The battery hood of a pallet wrapper tips forward on hinges. This part limits how far it opens and holds it there. Positions are from the hinge axis, toward the rear and up.

- It turns on a fixed shoulder screw at 203 mm rear, 22 mm up.
- A second shoulder screw is on the hood, at 268 mm rear, 125 mm up when shut. It moves with the hood.
- The hood must open by 65 degrees, and no further. It is then past its balance point and hangs on this part.
- Both shoulders are 8 mm across and 4 mm long, under 13 mm heads.
- The part must follow the hood by itself, with nothing to latch or release.
- Hood weight, and a person pushing the open hood, pull with up to 350 N.
- 300 a year, indoors, beside lead batteries.

The distance between the two screws settles this part. It is 121.8 mm with the hood shut. After 65 degrees the hood's screw stands straight above the hinge, 296 mm up, and the distance is 340.8 mm. A link with a slot covers that range without a catch: the screw slides along as the hood rises and stops at the slot's end.

The slot is 8.6 mm wide. It begins 4 mm before the shut position, so the hood closes on its own seat and not on the stay. Its far end is placed to catch the screw at exactly 340.8 mm. The pivot hole is 8.3 mm.

The link is 22 mm wide with round ends, cut by laser from 3 mm S235. That leaves 1 mm of play under the 4 mm shoulders, so it can't bind. Beside the slot, two strips of 6.7 x 3 mm carry the pull, 350 / 40 = 9 MPa. It is zinc-plated, as paint would rub off in the slot.

The part in build123d (millimetres):

```python
"""Hood stay. The open hood, past centre, hangs on the end of its slot.

HOOD_PIN (the hinge axis), STAY_FOOT and STAY_PIN are measured toward the rear from the wrapper's rear face, and up from the floor.
The stay itself lies flat, with its pivot hole at the origin and its slot along +x."""

import math
from build123d import *

NOSE_X = -800
DECK_Z = 280
PIVOT_D = 8
SLOT_PLAY = 0.3
HOOD_SWING = 65
HOOD_PIN = (NOSE_X - 8, DECK_Z - 2)
STAY_FOOT = (-605, 300)
STAY_PIN = (-540, 403)
BRACKET_T = 3


def holes(d, points):
    with Locations(*points):
        Circle(d / 2, mode=Mode.SUBTRACT)


opened = (Vector(STAY_PIN) - Vector(HOOD_PIN)).rotate(Axis.Z, HOOD_SWING) + Vector(HOOD_PIN)
near, far = math.dist(STAY_PIN, STAY_FOOT) - 4, (opened - Vector(STAY_FOOT)).length - SLOT_PLAY
with BuildPart() as stay:
    with BuildSketch():
        with Locations((far / 2, 0)):
            SlotCenterToCenter(far, 22)
        with Locations(((near + far) / 2, 0)):
            SlotCenterToCenter(far - near, PIVOT_D + 2 * SLOT_PLAY, mode=Mode.SUBTRACT)
        holes(PIVOT_D + SLOT_PLAY, [(0, 0)])
    extrude(amount=BRACKET_T)

result = stay.part
```
